Safety scanners watch the floor ahead of and behind a driverless vehicle. Each needs a support that holds it level above the base plate. One design must serve both ends.

Heights are in mm above the base plate. Lengths are measured from the vehicle's middle toward its end.

- The scanner's case is 80 × 80 and weighs 0.8 kg. Its underside belongs at height 108, centred at 448.
- The underside has two M5 threads, 28 to each side of the centre line, at 438.
- The plate has two M5 threads, 48 to each side, at 458. Their screws are driven from straight above with the scanner already fitted.
- At the front, a moving part sweeps the space between heights 8 and 85. It reaches out to 454 within 40 of the centre line, to 446 from there to 65, and to 470 beyond.
- The body's inside lies at 494.
- Shocks reach 5 g.
- Make 200 a year.

A moving part passes under the scanner, so the support has to reach round it from the outside. A strip of 3 mm galvanised sheet, laser cut and folded twice, does this. A foot lies on the plate, an upright stands from 475 to 478 mm, and a shelf runs back under the scanner. The upright clears the swept space by 21 mm, and by 8.6 at its sides low down, where it is still 116 mm wide. The screw heads under the shelf clear it by 15. The foot runs 9 mm in under it, with 5 mm to spare.

The foot is 116 mm wide to take the screws at ±48 mm. Higher up, the sheet narrows to 80 mm, the scanner's own width, so a key passes straight down beside it to the foot's screws.

The scanner's weight acts 28.5 mm from the upright. At 5 g that is 0.8 × 49 × 0.0285 = 1.1 N m, or 9 MPa in the 80 mm width. A shock along the vehicle asks more, as it acts about 138 mm above the plate: 0.8 × 49 × 0.138 = 5.4 N m, or 31 MPa in the 116 mm width at the foot. Mild steel bears either easily. The zinc coat saves painting.

The part in build123d (millimetres):

```python
"""Scanner bracket."""

from functools import cache
from build123d import *

def grid(xs, ys):
    return [(x, y) for y in ys for x in xs]


def both(v):
    return (-v, v)


CLEAR = {3: 3.4, 4: 4.5, 5: 5.5, 6: 6.6, 8: 9}
LENGTH = 1000
SLOT_Z = 190
SLOT_T = 2
WELD_PLAY = 3  # what a weldment may be off: the gap wherever the welded body meets what the welded frame carries
SCANNER_Y = 448
SCANNER_CASE = (80, 80, 45)
SCANNER_SCREWS = grid(both(28), (-10,))
SCANNER_Z = SLOT_Z - SLOT_T - WELD_PLAY - SCANNER_CASE[2]
BASE_Z = 20
BASE_T = 12
BASE_TOP = BASE_Z + BASE_T
BRACKET_T, BRACKET_W, BRACKET_Y, BRACKET_SCREWS = 3, 116, 478, grid(both(48), (458,))


def outline(points, plane=Plane.XY):
    """A sketch through corners (u, v); a third number rounds that corner."""
    with BuildSketch(plane) as sketch:
        Polygon(*[p[:2] for p in points], align=None)
        for u, v, r in (p for p in points if len(p) > 2):
            fillet(sketch.vertices().sort_by_distance((u, v, 0))[0], r)
    return sketch.sketch


def folded(line, t, r, plane):
    """The section of a sheet that is bent along its middle line, with inside radius r."""
    ways = [(Vector(b) - Vector(a)).normalized() for a, b in zip(line, line[1:])]
    sides = []
    for side in (1, -1):
        sides.append([])
        for p, a, b in zip(line, ways[:1] + ways, ways + ways[-1:]):
            q = Vector(p) + Vector(-a.Y - b.Y, a.X + b.X) * (side * t / 2 / (1 + a.dot(b)))
            turn = a.cross(b).Z * side
            sides[-1].append((q.X, q.Y) if abs(turn) < 1e-6 else (q.X, q.Y, r if turn > 0 else r + t))
    return outline(sides[1] + sides[0][::-1], plane)


def holes(points, d, plane=Plane.XY, depth=None):
    """Holes into the plane, or right through."""
    with Locations(plane), Locations(*points):
        Hole(d / 2, depth)


BRACKET_LINE = [(SCANNER_Y - 3, BASE_TOP + BRACKET_T / 2), (BRACKET_Y - BRACKET_T / 2, BASE_TOP + BRACKET_T / 2), (BRACKET_Y - BRACKET_T / 2, SCANNER_Z - BRACKET_T / 2), (SCANNER_Y - 30, SCANNER_Z - BRACKET_T / 2)]


@cache
def make_scanner_bracket():
    """Drawn at the rear, with z from the floor: the base plate's top is z = 32. y runs from the vehicle's middle toward its end. It narrows to the scanner's width, so that a key passes down to its screws."""
    half = [(BRACKET_W / 2, 0), (BRACKET_W / 2, 50), (SCANNER_CASE[0] / 2, SCANNER_Z - 25), (SCANNER_CASE[0] / 2, SLOT_Z)]
    with BuildPart() as bracket:
        extrude(folded(BRACKET_LINE, BRACKET_T, BRACKET_T, Plane.YZ), BRACKET_W / 2, both=True)
        extrude(outline(half + [(-x, z) for x, z in half[::-1]], Plane.XZ), LENGTH, both=True, mode=Mode.INTERSECT)
        holes(BRACKET_SCREWS, CLEAR[5], Plane.XY.offset(BASE_TOP + BRACKET_T), BRACKET_T)
        holes(SCANNER_SCREWS, CLEAR[5], Plane((0, SCANNER_Y, SCANNER_Z)), BRACKET_T)
    return bracket.part


result = make_scanner_bracket()
```
